The belly of a self-balancing scooter closes the battery and electronics against spray, and comes off for every service.

Datum: the floor under the middle of the wheel axle; x along the axle, y to the rear, z up.
- It meets the upper shell at z 139, where the deck is 372 × 252 mm with 18 mm corners.
- Bumpers front and rear reach down to z 112 at x 0 and to 131.5 near x 112.
- Axles, 17 mm thick, leave both ends at z 127.
- Foam, 7 mm thick, lies between each end of the chassis and the shells, from z 116 to 146 and within y ±75. It fits round the axle.
- The battery's tray hangs to z 90.6, within x ±68, y ±83.
- Chassis ears have their undersides at z 165, at x ±54, y ±110 and x ±157, y ±96. Screws of 3.5 mm pass up through them into the upper shell.
- A drain pipe, 6 mm, ends at x −20, y 102.5, z 92.
- A buzzer's 25 mm membrane needs an outlet at x 82, y 20.

Keep 65 mm off the ground when the deck pitches 10°. Self-extinguishing, unpainted; 20,000 a year.

This is a large, unpainted tub near a battery: injection moulded V0 ABS with a 2.5 mm wall, drawn downward. Where the two ends turn under, the wall thickens to about 3.4 mm.

The floor lies at z 85, which leaves 3.1 mm under the middle of the battery's tray. Toward the tray's front and rear edges the belly already rises: at the tray's corners, whose lower edge is bent to a 4 mm radius, only about 0.9 mm is left. It clears, but a knock there soon reaches the tray. Toward front and rear the belly draws in by 56 mm, because those edges dip when the deck pitches. At 10° the lowest point is still about 73 mm up.

Eight tubes rise from the belly to the chassis ears. Each ends on its ear at z 165, with a 2.5 mm floor under the screw's head, so the screw clamps tube, ear and upper shell directly and can't bow the belly. The tubes' bores widen downward for draft and for the screwdriver.

Half-round notches of 9 mm radius clear the axles by about half a millimetre and let the shell drop off with the wheels on. The shell's ends squeeze the foam to about 5 mm, which closes the notches and the seam above them against spray. The drain pipe passes through a hole of about 7 mm. Three narrow slots under the membrane let the sound out and keep stones away.

The part in CadQuery (millimetres):

```python
"""Lower shell."""

import math
import cadquery as cq

WALL = 2.5  # of the moulded covers
SEAM = 0.3  # between covers
AXLE_Z = 127
DECK_X, DECK_Y, DECK_BOW, DECK_CORNER = 186, 126, 780, 18  # half sizes in plan, radius of front and rear, corner radius
DECK_WAIST = 139
BELLY = [(139, 0, 0), (125, 0.5, 1.2), (112, 2, 5), (101, 5, 13), (93, 9, 25), (88, 14, 40), (85, 19, 56)]  # height, drawn in along x, along y
BAND_TOP = [(0, 166), (22, 162), (48, 153), (80, 148), (115, 146.5), (150, 149), (195, 156)]  # the bumper's wavy seams: x, z
BAND_FOOT = [(0, 112), (22, 115.5), (48, 124), (80, 130), (112, 131.5), (150, 128.5), (195, 119)]
BAND_END, BAND_END_LEAN = 92, 4  # y, where the bumpers stop; their ends lean so that the shells' moulds shut on a slope
PLATE_Z = 165
SHELL_SCREWS = [(sx * x, sy * y) for x, y in ((54, 110), (157, 96)) for sx in (-1, 1) for sy in (-1, 1)]
VENT_AT = (82, 20)
VENT_SLOTS = (-5, 0, 5)
DRAIN_D = 6
DRAIN_X = -20
DRAIN_Y = 102.5
WELL_SEAT = PLATE_Z - WALL


def both_sides(half):
    """Points (x, ...) from the centre line outward, completed to the other side."""
    return [(-p[0], *p[1:]) for p in half[:0:-1]] + list(half)


def beside(points, gap):
    """A plane row of points, moved to its right by gap."""
    out = []
    for k, (u, v) in enumerate(points):
        a, b = points[max(k - 1, 0)], points[min(k + 1, len(points) - 1)]
        run = math.dist(a, b)
        out.append((u + gap * (b[1] - a[1]) / run, v - gap * (b[0] - a[0]) / run))
    return out


def even(rows, count):
    """So many rows at even steps, on smooth curves through the given ones: a loft through few or uneven sections bulges."""
    steps = [math.dist(a, b) for a, b in zip(rows, rows[1:])]
    rates = [[(v - u) / h for u, v in zip(a, b)] for a, b, h in zip(rows, rows[1:], steps)]
    slopes = [rates[0], *([2 * p * q / (p + q) if p * q > 0 else 0 for p, q in zip(a, b)] for a, b in zip(rates, rates[1:])), rates[-1]]
    out = []
    for i in range(count):
        s, k = i * sum(steps) / (count - 1), 0
        while k < len(steps) - 1 and s > steps[k]:
            s, k = s - steps[k], k + 1
        t, h = s / steps[k], steps[k]
        out.append(tuple((1 + 2 * t) * (1 - t) ** 2 * a + t * (1 - t) ** 2 * h * p + t * t * (3 - 2 * t) * b + t * t * (t - 1) * h * q
                         for a, b, p, q in zip(rows[k], rows[k + 1], slopes[k], slopes[k + 1])))
    return out


def deck_plan(z, in_x=0.0, in_y=0.0, inset=0.0):
    """The deck's outline: bowed front and rear, round corners, straight ends."""
    half_x, half_y, r = DECK_X - in_x - inset, DECK_Y - in_y - inset, DECK_CORNER - inset + in_x / 2
    bow, cx = DECK_BOW - inset, half_x - r
    turn = math.asin(cx / (bow - r))
    cy, mid = half_y - bow + (bow - r) * math.cos(turn), (math.pi / 2 - turn) / 2
    x1, y1 = cx + r * math.cos(mid), cy + r * math.sin(mid)
    x2, y2 = cx + r * math.sin(turn), cy + r * math.cos(turn)
    return (
        cq.Workplane("XY", origin=(0, 0, z))
        .moveTo(half_x, cy)
        .threePointArc((x1, y1), (x2, y2))
        .threePointArc((0, half_y), (-x2, y2))
        .threePointArc((-x1, y1), (-half_x, cy))
        .lineTo(-half_x, -cy)
        .threePointArc((-x1, -y1), (-x2, -y2))
        .threePointArc((0, -half_y), (x2, -y2))
        .threePointArc((x1, -y1), (half_x, -cy))
        .close()
        .val()
    )


def belly(inset=0.0):
    """The deck below its waist."""
    rows = even([(153, -0.5, -0.6), *BELLY], 14)
    side = beside([(in_y, z) for z, _, in_y in rows], -inset)
    side[-1] = (side[-1][0], rows[-1][0] + inset)
    sections = [deck_plan(z, row[1], in_y - inset, inset) for row, (in_y, z) in zip(rows, side)]
    return cq.Workplane(obj=cq.Solid.makeLoft(sections))


def before_band_end(end):
    """All that lies in front of the bumper's ends, which reach furthest at the waist."""
    rise = 100
    y = -end - rise * math.tan(math.radians(BAND_END_LEAN))
    outline = [(-end, DECK_WAIST), (y, DECK_WAIST + rise), (-200, DECK_WAIST + rise), (-200, DECK_WAIST - rise), (y, DECK_WAIST - rise)]
    return cq.Workplane("YZ", origin=(-260, 0, 0)).polyline(outline).close().extrude(520)


def band_window(grow=0.0, end=BAND_END):
    """What the front bumper takes of the deck's side."""
    def outline(y, more):
        top, foot = ([(x, z + s * (grow + more)) for x, z in both_sides(wave)] for wave, s in ((BAND_TOP, 1), (BAND_FOOT, -1)))
        foot = foot[::-1]
        # one step of the parameter to each point, so that the sections of the loft match
        steps = [float(k) for k in range(len(top))]
        return (
            cq.Workplane("XZ", origin=(0, y, 0))
            .spline(top, parameters=steps)
            .lineTo(*foot[0])
            .spline(foot, parameters=steps)
            .close()
            .val()
        )
    window = cq.Solid.makeLoft([outline(-180, -1.1), outline(1 - end, 0.6)], True)
    return cq.Workplane(obj=window).intersect(before_band_end(end))


def peg(d0, d1, z0, z1):
    """A pin, boss or cored hole with draft."""
    return (
        cq.Workplane("XZ")
        .polyline([(0, z0), (d0 / 2, z0), (d1 / 2, z1), (0, z1)])
        .close()
        .revolve(360, (0, 0), (0, 1))
    )


def pad(w, l, z0, z1, lean, r):
    """A rib or pocket, w by l at z0, whose sides lean in by so many degrees toward z1."""
    def outline(less):
        return cq.Sketch().rect(w - 2 * less, l - 2 * less).vertices().fillet(max(r - less, 0.3))
    less = abs(z1 - z0) * math.tan(math.radians(lean))
    return (
        cq.Workplane("XY", origin=(0, 0, z0))
        .placeSketch(outline(0), outline(less).moved(cq.Location((0, 0, z1 - z0))))
        .loft(ruled=True)
    )


def shell_well(grow=0.0):
    """The bore in which a shell screw sits, or with grow the tube round it."""
    return peg(9 + 2 * grow, 7.3 + 2 * grow, 80, WELL_SEAT + grow * WALL / 1.8)


def axle_notch(r=9.0, length=12):
    return (
        cq.Workplane("YZ", origin=(DECK_X - 8, 0, 0))
        .moveTo(-r - 0.6, DECK_WAIST)
        .lineTo(-r, AXLE_Z)
        .threePointArc((0, AXLE_Z - r), (r, AXLE_Z))
        .lineTo(r + 0.6, DECK_WAIST)
        .close()
        .extrude(length)
    )


above = cq.Workplane("XY", origin=(0, 0, DECK_WAIST - SEAM / 2)).rect(800, 800).extrude(100)
shell = belly().cut(belly(WALL)).cut(above)

for tool in (band_window(SEAM, BAND_END - SEAM), axle_notch()):
    shell = shell.cut(tool).cut(tool.rotate((0, 0, 0), (0, 0, 1), 180))

outside = cq.Workplane("XY", origin=(0, 0, 70)).rect(400, 280).extrude(55).cut(belly(WALL / 2))
for x, y in SHELL_SCREWS:
    shell = shell.union(shell_well(1.8).translate((x, y, 0)).cut(outside))
for x, y in SHELL_SCREWS:
    shell = shell.cut(shell_well().translate((x, y, 0)))
    shell = shell.cut(peg(3.9, 4, WELL_SEAT, PLATE_Z).translate((x, y, 0)))

vent = pad(2.4, 12, BELLY[-1][0] - 1, BELLY[-1][0] + WALL + 1, 3, 1.1)
for x in VENT_SLOTS:
    shell = shell.cut(vent.translate((VENT_AT[0] + x, VENT_AT[1], 0)))

shell = shell.cut(peg(DRAIN_D + 1.2, DRAIN_D + 0.4, 85, 102).translate((DRAIN_X, DRAIN_Y, 0)))

result = shell
```
